- Takes the drive from a motor pinion to the ring gear inside a track wheel.
- Heights are from the hull's side wall, outward.
- Motor pinion: 18 teeth, module 2, 38 mm from this gear's axis, teeth at 1.5 to 9.5 mm.
- Ring gear: 52 internal teeth, module 2, axis 36 mm away on the other side, teeth at 11 to 19 mm. The wheel around it fills everything from 11 mm outward.
- It turns on a fixed plastic bush, 11.2 mm across near the wall and 11.5 mm at its end, with a flange at 13.3 mm.
- Pinion torque is 0.6 N m, 1.2 N m at peak, at 106 rpm.
- Runs wet, without grease, in pool water with sand.
- Yearly need: 60,000.

The centre distances settle the teeth. At module 2, 38 mm from an 18-tooth pinion asks for 20 teeth, and 36 mm inside a 52-tooth ring asks for 16. Both wheels are one acetal moulding, which hardly swells in water and runs without grease.

The large wheel would foul the track wheel's rim, so it ends at 10 mm, 1 mm below it. The small one goes on from there to 18 mm. At peak its teeth carry 1.33 N m / 16 mm = 83 N. Over 7 mm of engaged width that is 83 / (7 × 2 × 0.3) = 20 MPa at the root.

Teeth are thinned by 0.175 mm for sand. Both wheels are hollowed to 2.2 mm rims on a 2.5 mm web, which keeps the section even. The bore follows the bush's taper with 0.15 mm of play a side, and the hub leaves 0.3 mm at each end.

CAD program (FreeCAD, mm):

```python
"""Lay gear. Takes the motor's pinion on its large wheel and drives the ring gear with its small one."""

import math
import FreeCAD as App
import Part
from FreeCAD import Vector

WALL = 2.5
DRAFT = 0.6
LEAN = math.tan(math.radians(DRAFT))
MODULE, BACKLASH, FACE = 2, 0.35, 8
SMALL_TEETH = 16
LAY_TEETH = 20
LAY_AT = 2
LAY_BUSH_R = 5.6
LAY_END = 13
RUN = 0.15


def peg(r, tip, root):
    """A round boss of radius r at its tip, with draft toward its root."""
    height = abs(root - tip)
    return Part.makeCone(r, r + height * LEAN, height, Vector(0, 0, tip), Vector(0, 0, root - tip))


def polar(r, angle):
    return Vector(r * math.cos(angle), r * math.sin(angle), 0)


def gear(teeth):
    """An involute gear with a tooth on +x."""
    pitch, pressure = MODULE * teeth / 2, math.radians(20)
    base = pitch * math.cos(pressure)
    root, tip = pitch - 1.25 * MODULE, pitch + MODULE
    thick = math.pi * MODULE / 2 - BACKLASH / 2
    involute = lambda a: math.tan(a) - a
    half = lambda r: thick / (2 * pitch) + involute(pressure) - involute(math.acos(min(base / r, 1)))
    low, edges = max(root, base), []
    mid = 0.55 * low + 0.45 * tip
    for k in range(teeth):
        at = lambda r, way, k=k: polar(r, 2 * math.pi * k / teeth + way * half(r))
        if low > root:
            edges.append(Part.LineSegment(at(root, -1), at(low, -1)).toShape())
        edges.append(Part.Arc(at(low, -1), at(mid, -1), at(tip, -1)).toShape())
        edges.append(Part.LineSegment(at(tip, -1), at(tip, 1)).toShape())
        edges.append(Part.Arc(at(tip, 1), at(mid, 1), at(low, 1)).toShape())
        if low > root:
            edges.append(Part.LineSegment(at(low, 1), at(root, 1)).toShape())
        edges.append(Part.LineSegment(at(root, 1), at(root, -1, k + 1)).toShape())
    return Part.Face(Part.Wire(edges))


def teeth(count, z):
    return gear(count).translated(Vector(0, 0, z)).extrude(Vector(0, 0, FACE))


def root_r(count):
    return MODULE * (count / 2 - 1.25)


web = LAY_AT + FACE
lay = teeth(LAY_TEETH, LAY_AT).fuse(teeth(SMALL_TEETH, web)).removeSplitter()
lay = lay.cut(peg(root_r(LAY_TEETH) - 2.2, web - WALL, LAY_AT))
lay = lay.cut(peg(root_r(SMALL_TEETH) - 2.2, web, web + FACE))
lay = lay.multiFuse([peg(LAY_BUSH_R + 2.3, tip, web - 1) for tip in (0.3, LAY_END)]).removeSplitter()
lay = lay.cut(peg(LAY_BUSH_R + RUN, 0.3, LAY_END))

result = lay
Part.show(result)
```
